- Bolts one corner of a 9 kg disconnector to an upright panel.
- Datum: panel plane, the stack's flat end face, and the foot's own centreline. The end face is a steel plate that spans 16 to 46 from the panel.
- Two M6 tie rods leave the end face on the centreline, 24 and 38 from the panel. They carry nuts on 12 mm washers and end 13.5 from the face.
- One M10 panel bolt sits on the centreline, 22 from the face. It may already be in the panel when the unit is offered up.
- Load: 500 N pulling the stack off the panel, when a fitter hauls on a handle.
- A live edge lies 10 inside the end face and 56 from the panel; keep 12 clear.
- It also carries earth to the panel. 20,000 a year, indoors.

An angle in 3 mm S235 does this with one bend, and 20,000 a year justifies a progressive die. Zinc plating keeps the clamped faces conductive.

The 500 N acts 20.5 mm from the middle of the leg. On a section 33 × 3 that is 10,250 / 49.5 = 207 MPa, against a yield of 235. It holds, without much to spare, so the foot keeps its full 33 mm width for the first 20 mm of the leg. Above that the leg tapers to 16.

The leg stops at 46, which leaves 14 mm to the live edge. The slot is 11 wide and open at the sole's end, so the unit can slide sideways onto bolts already started on one side. The inside bend radius is 4.5, and both 6.6 rod holes lie well clear of it.

The part in build123d (millimetres):

```python
"""Foot. x runs along the bend, y up the leg and z out along the sole."""

from build123d import *

BOTH = (-1, 1)
ROD_MID = 31
ROD_GAP = 14
ROD_OUTS = [ROD_MID + s * ROD_GAP / 2 for s in BOTH]
STEEL_T = 3
BEND_R = 4.5
M6_HOLE = 6.6
PLATE_W = 30
FOOT_L, FOOT_H, SLOT_W, SLOT_AT = 33, 33, 11, 22
LEG_L, LEG_KINK, LEG_TIP = ROD_MID + PLATE_W / 2, 20, 16

half, tip = FOOT_H / 2, LEG_TIP / 2
with BuildPart() as foot:
    with BuildSketch(Plane.YZ):
        Polygon((0, 0), (LEG_L, 0), (LEG_L, STEEL_T), (STEEL_T, STEEL_T), (STEEL_T, FOOT_L), (0, FOOT_L), align=None)
        fillet(vertices().sort_by_distance((STEEL_T, STEEL_T))[0], BEND_R)
        fillet(vertices().sort_by_distance((0, 0))[0], BEND_R + STEEL_T)
    extrude(amount=half, both=True)
    with BuildSketch():
        Polygon((-half, 0), (half, 0), (half, LEG_KINK), (tip, LEG_L), (-tip, LEG_L), (-half, LEG_KINK), align=None)
        with Locations(*[(0, out) for out in ROD_OUTS]):
            Circle(M6_HOLE / 2, mode=Mode.SUBTRACT)
    extrude(amount=FOOT_L, mode=Mode.INTERSECT)
    with BuildSketch(Plane.XZ):  # the M10 panel bolt passes the tie rods' ends and seats in the slot's end, 22 from the end face
        with Locations((0, FOOT_L)):
            SlotCenterToCenter(2 * (FOOT_L - SLOT_AT), SLOT_W, rotation=90)
    extrude(amount=-STEEL_T, mode=Mode.SUBTRACT)

result = foot.part
```
